A finger presses this button at the front of a server case to start it, and it passes the push to a small switch on a circuit board. With heights from the board's top face, the switch's stem is 3.5 in diameter, ends at 9.5, and moves 0.3 under 3.2 N. The button comes through a 16.9 bore in a moulded tray whose underside is at 12.2, and the ring around it ends at 16.6; it must not fall out, nor be pressed by something flat laid across the ring. We need 3,000 a year, with a metallic look.

ABS plates well, so the button is moulded in ABS and chromed. It is a cup of 16 diameter and 6 high, which leaves 0.45 all round in the bore.

A rim of 18.8 diameter at its lower edge is wider than the bore and keeps it captive. The rim's top is at 11.8, so it floats 0.4 below the tray and the switch is never preloaded. The face is at 16.4, which is 0.2 below the ring, so a flat object rests on the ring and not on the button.

Inside, a post with a socket 3.7 wide and 2.8 deep sits on the stem. Above the socket the post is cored out, because a solid post would leave a sink mark in the plated face. A narrow core is not enough: a bore of 2.5 in a post of 5.9 leaves a wall of 1.7 where it meets the 1.4 face, and a ring shows in the chrome. So the post is only 5 outside at its foot and 5.2 at the face, and the 3.7 socket carries on up to the face, narrowing to 3.6, which leaves a wall of 0.8 there. The stem pushes on an upright web across the middle of the bore, from 9.5 up to the face. The web is 0.7 thick at the stem and 0.8 at the face, and the bore is open on both sides of it, so that the core can be drawn. The cup's walls are 1.4 with slight draft, and the mould parts at the rim, out of sight.

The model, in FreeCAD:

```python
"""Power button. A cup that sits on the stem of its switch, with a rim that the carrier keeps captive; z = 0 is the top of the board."""

import FreeCAD as App
import Part
from FreeCAD import Vector

T = 1.2                                   # sheet of the case
WALL = 25                                 # front face of the front wall
BACK = WALL + T                           # its rear face, where the body starts
PORT_POST = 14
POWER_D = 16
PCB_T = 1.6
PORTS_Y = BACK + PORT_POST + PCB_T
FACE = PORTS_Y - WALL
BUTTON_TOP, BUTTON_H, BUTTON_RIM = FACE - PCB_T + 1.2, 6, 1.4      # rim
STEM_D, STEM_TOP = 3.5, 9.5               # tact switch 6 x 6 x 9.5


def cone(r1, r2, h, z):
    return Part.makeCone(r1, r2, h, Vector(0, 0, z))


def edges_at(shape, z):
    return [e for e in shape.Edges if all(abs(v.Z - z) < 0.01 for v in e.Vertexes)]


d = POWER_D

top, wall = BUTTON_TOP, 1.4
base, ceiling = top - BUTTON_H, top - wall

button = cone(d / 2, d / 2 - 0.1, BUTTON_H, base)
button = button.makeFillet(0.8, edges_at(button, top))
rim = Part.makeCylinder(d / 2 + BUTTON_RIM, BUTTON_RIM, Vector(0, 0, base))
button = (
    button.fuse(rim)
    .cut(cone(d / 2 - wall, d / 2 - wall - 0.1, BUTTON_H - wall, base))
    .fuse(cone(2.5, 2.6, ceiling - STEM_TOP + 2.8, STEM_TOP - 2.8))
    .removeSplitter()
)
button = button.makeFillet(0.5, edges_at(button, ceiling))

stem = Part.makeCylinder(STEM_D / 2 + 0.1, 2.8, Vector(0, 0, STEM_TOP - 2.8))
# the stem pushes on its lower edge; its ends are sunk in the post's wall
web = Part.Face(Part.makePolygon([
    Vector(-2.1, -0.35, STEM_TOP),
    Vector(-2.1, 0.35, STEM_TOP),
    Vector(-2.1, 0.4, ceiling),
    Vector(-2.1, -0.4, ceiling),
    Vector(-2.1, -0.35, STEM_TOP),
])).extrude(Vector(4.2, 0, 0))
button = button.cut(stem).cut(cone(STEM_D / 2 + 0.1, 1.8, ceiling - STEM_TOP, STEM_TOP)).fuse(web)

result = button.removeSplitter()
Part.show(result)
```
